Inside a filling machine's cabinet, a horizontal bed carries a sliding arm. This part holds up the bed's left end. Datum: middle of its foot on the base plate; y rearward, z up.

- Base: M6 screws from below at y ±30, and a 5 mm dowel at y 0.
- Bed: 114 deep, 10 thick, mid-thickness at z 146, with M5 threads in its end at y ±36 and ±49.
- Rubber buffer on the inner face: M4 stud at y 0, z 185.
- Bellows end: M3 at y -51.5, z 193 and 229.
- Two guide rails on the front edge: M3 at z 172 and 250.
- Cooling air comes through an 88 mm opening in the cabinet wall, 17 mm to the left, centred at z 62. It must get past freely.
- Drive force along the bed: up to 100 N.
- Room: 125 deep, 300 high.
- Yearly need: 100.

A flat plate does all of this: 114 deep, 260 high and 10 mm thick, laser-cut from 6061. The height takes in the upper guide's screw at z 250. Ten millimetres leaves 2 mm of metal on each side of the M6 threads in the foot.

The air decides the main feature. A window 74 x 100 mm with 10 mm corners opens about 7,300 mm², more than the 6,080 mm² of the wall opening, so the plate does not throttle the flow. It leaves two legs of 20 x 10 mm. If this upright took the whole 100 N alone, the stress at the window's lower edge would be 100 x 121 / 667 = 18 MPa, which is low for 6061.

The foot is milled square after cutting, because it sets the bed upright. The bed's screws are countersunk in the outer face, and all holes are drilled in a jig.

CAD program (CadQuery, mm):

```python
"""Left upright."""

import cadquery as cq

PITCH = {3: 0.5, 4: 0.7, 5: 0.8, 6: 1.0}
CLEAR = {3: 3.4, 4: 4.5, 5: 5.5, 6: 6.6}
PRESS = 0.02  # a dowel's hole is reamed so much under size
BASE_T = 10
FOOT_H = 25
DECK_Z = FOOT_H + BASE_T
SLOT_Z = 246
BED_Y = 81
BED_Z = 186
BED_W = 114
BED_T = 10
BED_SCREWS_Y, BED_SINK_R = (-49, -36, 36, 49), 5.6
UPRIGHT_T, UPRIGHT_H, UPRIGHT_FEET_Y = 10, 260, (-30, 30)
DOWEL_D = 5
DOWEL_HOLE_L = 12
BUFFER_Z = 220
FRAME_Y = 4
END_SCREWS_Z = (-18, 18)
FIXED_END_Y = 25.5
GUIDE_OFF = 49
GUIDE_SCREW = 10

LEFT = cq.Workplane("ZY", origin=(-UPRIGHT_T / 2, 0, 0))
RIGHT = cq.Workplane("YZ", origin=(UPRIGHT_T / 2, 0, 0))
FRONT = cq.Workplane("XZ", origin=(0, -BED_W / 2, 0))
BELOW = cq.Workplane("YX")


def tap(part, d, depth, places, face):
    """Blind threads, drilled three pitches deeper."""
    return (
        part.copyWorkplane(face)
        .pushPoints(places)
        .cboreHole(d - PITCH[d], d, depth, depth + 3 * PITCH[d])
    )


def upright():
    """z from the deck; the bed's screws are countersunk on the outside."""
    plate = (
        cq.Workplane("XY")
        .box(UPRIGHT_T, BED_W, UPRIGHT_H, centered=(True, True, False))
        .edges("|X and >Z")
        .fillet(3)
        .copyWorkplane(LEFT)
        .pushPoints([(BED_Z - BED_T / 2 - DECK_Z, y) for y in BED_SCREWS_Y])
        .cskHole(CLEAR[5], 2 * BED_SINK_R, 90)
        .copyWorkplane(RIGHT)
        .pushPoints([(0, BUFFER_Z - DECK_Z)])
        .hole(4)
        .copyWorkplane(RIGHT)
        .pushPoints([(FRAME_Y + FIXED_END_Y - BED_Y, SLOT_Z + z - DECK_Z) for z in END_SCREWS_Z])
        .hole(3)
    )
    plate = tap(plate, 3, 8, [(0, SLOT_Z + s * (GUIDE_OFF - GUIDE_SCREW) - DECK_Z) for s in (-1, 1)], FRONT)
    plate = tap(plate, 6, 13, [(y, 0) for y in UPRIGHT_FEET_Y], BELOW)
    return plate.copyWorkplane(BELOW).hole(DOWEL_D - PRESS, DOWEL_HOLE_L)


# the cooling air passes here
window = (
    cq.Workplane("YZ")
    .center(0, 75)
    .rect(BED_W - 40, 100)
    .extrude(UPRIGHT_T / 2, both=True)
    .edges("|X")
    .fillet(10)
)

result = upright().cut(window)
```
